Workers drop loose steel collars into a welding fixture by hand, often without looking. Each collar must find its pin. Design the guide that stands behind it at the shelf's corner.

Datum: the collar's axis and the top of the fixture's deck. The collar is 36 mm in diameter with a 26 mm bore, and spans 14 to 50 mm above the deck when seated. The pin inside it does the locating, and its tip, 13 mm across, reaches 58 mm. Wires leave the collar in two directions at right angles to each other, toward the shelf, and the torch comes in along them; keep that side free. On the outer side the deck is free for 80 mm.

The finished shelf shrinks slightly and may be lifted out tilted. Spatter lands everywhere. 960 a year.

The pin locates, so the guide must only lead and never grip. A 90 degree vee opens toward the shelf, with its flanks 21 mm from the axis. That is 3 mm clear of the seated collar, enough for a shelf that has shrunk or comes up tilted.

The block is 65 mm high, so it stands 15 mm above the collar and 7 mm above the pin's tip. A block of 53 mm would clear the collar but end 5 mm below the tip, and a level collar more than 6.5 mm off centre would land on the tip before the vee could lead it. At 65 mm the flanks start 4 mm above the tip, and a collar pushed into the vee is at most 4.2 mm off centre, so the pin enters it. The top edge is bevelled 3 mm along the vee, which catches a collar that arrives off centre. It starts 12 mm outward of the axis, which leaves the wires and the torch's way open.

It is milled from S235 bar, 36 x 56 mm in plan, in two set-ups, and blackened. The vee's root has a 9.5 mm radius, so a stout cutter can finish it. Two M6 screws hold the block from above, with their heads sunk deep, in counterbores of 45 mm.

The part in build123d (millimetres):

```python
"""Corner nest."""

import math
from dataclasses import dataclass
from functools import cache
from build123d import *

UP = (0, 0, 1)
FRONT = (1, 0, 0)
LEFT = (0, 1, 0)
PITCH = {3: 0.5, 4: 0.7, 5: 0.8, 6: 1, 8: 1.25, 10: 1.5, 12: 1.75, 16: 2, 20: 2.5}
CLEAR = {3: 3.4, 4: 4.5, 5: 5.5, 6: 6.6, 8: 9, 10: 11, 12: 13.5, 16: 17.5}


@dataclass
class Cut:
    """One machined feature, repeated at each of its spots."""

    kind: str  # face, bore, drill, blind (it ends in the drill's point), ream, tap, window or track
    out: tuple  # the way out of the metal
    spots: list  # the mouths; of a track its start, middle and end
    d: float | tuple  # length and width of a face or window
    depth: float = 0
    stock: float = 0  # rough metal that stands above the mouth
    cored: float = 0  # diameter that is open before the cut
    lead: float = 0
    through: bool = False
    pitch: float = 0  # of a fine thread


def facing(at, out):
    """The plane at a point that looks along out."""
    return Plane(at, x_dir=LEFT if abs(out[0]) > 0.9 else Vector(FRONT) - Vector(out) * out[0], z_dir=out)


def spots(at, out, points):
    return [facing(at, out).from_local_coords((*p, 0)) for p in points]


def drilled(d, at, out, points, depth, through=True, **more):
    return Cut("drill", out, spots(at, out, points), d, depth, through=through, **more)


COLLAR = (36, 26, 36)
NEST, NEST_X, NEST_BOLTS = (36, 56, 65), 12, [(34, -17), (34, 17)]  # x runs outward from the collar's axis
NEST_PLAY, NEST_LEAD, NEST_ROOT = 3, 3, 9.5  # it only leads the collar over its pin


def before_reaming(d):
    return round(d - (0.2 if d <= 13 else 0.5), 1)


@cache
def cutter(kind, d, depth, stock, lead, through):
    """What one round cut takes away, with its mouth on z = 0."""
    r = d / 2
    wall = [(r + lead, stock), (r + lead, 0), (r, -lead)] if lead else [(r, stock)]
    floor = [(r, -depth), (0, -depth)]
    if kind == "tap" and not through:
        core, run_out = (d - PITCH[d]) / 2, depth + 3 * PITCH[d]
        floor = [(r, -depth), (core, -depth), (core, -run_out), (0, -run_out - 0.6 * core)]
    if kind == "blind":
        floor = [(r, -depth), (0, -depth - 0.6 * r)]
    if kind == "ream" and not through:
        core = before_reaming(d) / 2
        floor = [(r, -depth), (core, -depth), (core, -depth - 0.5), (0, -depth - 0.5 - 0.6 * core)]
    return turned(list(dict.fromkeys([(0, stock), *wall, *floor])))


def turned(profile):
    """A solid of revolution about z from its (radius, z) corners."""
    with BuildPart() as body:
        with BuildSketch(Plane.XZ):
            Polygon(*profile, align=None)
        revolve(axis=Axis.Z)
    return body.part


def waste(cut):
    """What a face, window or track takes away."""
    plane = facing(cut.spots[0], cut.out)
    with BuildPart() as chips:
        with BuildSketch(plane):
            if cut.kind == "track":
                SlotArc(Edge.make_three_point_arc(*[plane.to_local_coords(p) for p in cut.spots]), cut.d)
            elif cut.kind == "window":
                RectangleRounded(*cut.d, 10)
            else:
                Rectangle(*cut.d)
        extrude(amount=cut.stock + 1 if cut.kind == "face" else -cut.depth)
    return chips.part


def machine(cuts):
    """Takes the cuts out of the piece that is being built."""
    for cut in cuts.values() if isinstance(cuts, dict) else cuts:
        if cut.kind in ("face", "window", "track"):
            add(waste(cut), mode=Mode.SUBTRACT)
        else:
            tool = cutter(cut.kind, cut.d, cut.depth, cut.stock, cut.lead, cut.through)
            with Locations(*[facing(p, cut.out) for p in cut.spots]):
                add(tool, mode=Mode.SUBTRACT)


def holes(size, points, thickness):
    """Clearance holes through a flat piece."""
    return drilled(CLEAR[size], (0, 0, thickness), UP, points, thickness)


def nest_outline():
    (length, width, _), r = NEST, COLLAR[0] / 2 + NEST_PLAY
    apex, x1 = r * math.sqrt(2), NEST_X + length
    half = [(x1, width / 2), (NEST_X + 4, width / 2), (NEST_X, width / 2 - 4), (NEST_X, apex - NEST_X)]
    return [*[(x, -y) for x, y in reversed(half)], *half, (apex, 0)]


def nest_sketch():
    with BuildSketch() as plan:
        Polygon(*nest_outline(), align=None)
        fillet(plan.vertices().filter_by(lambda v: abs(v.Y) < 1), NEST_ROOT)
    return plan.sketch


def nest_vee(wider):
    """The room between the nest's two flanks."""
    apex = (COLLAR[0] / 2 + NEST_PLAY + wider) * math.sqrt(2)
    with BuildSketch() as vee:
        Polygon((0, -apex), (apex, 0), (0, apex), align=None)
        fillet(vee.vertices().filter_by(lambda v: abs(v.Y) < 1), NEST_ROOT + wider)
    return vee.sketch


NEST_CUTS = [drilled(11, (0, 0, NEST[2]), UP, NEST_BOLTS, NEST[2] - 20, through=False), holes(6, NEST_BOLTS, 20)]

with BuildPart() as piece:
    extrude(nest_sketch(), amount=NEST[2], dir=UP)
    with BuildSketch(Plane.XY.offset(NEST[2] - NEST_LEAD)):
        add(nest_vee(0))
    with BuildSketch(Plane.XY.offset(NEST[2])):
        add(nest_vee(NEST_LEAD))
    loft(ruled=True, mode=Mode.SUBTRACT)
    machine(NEST_CUTS)

result = piece.part
```
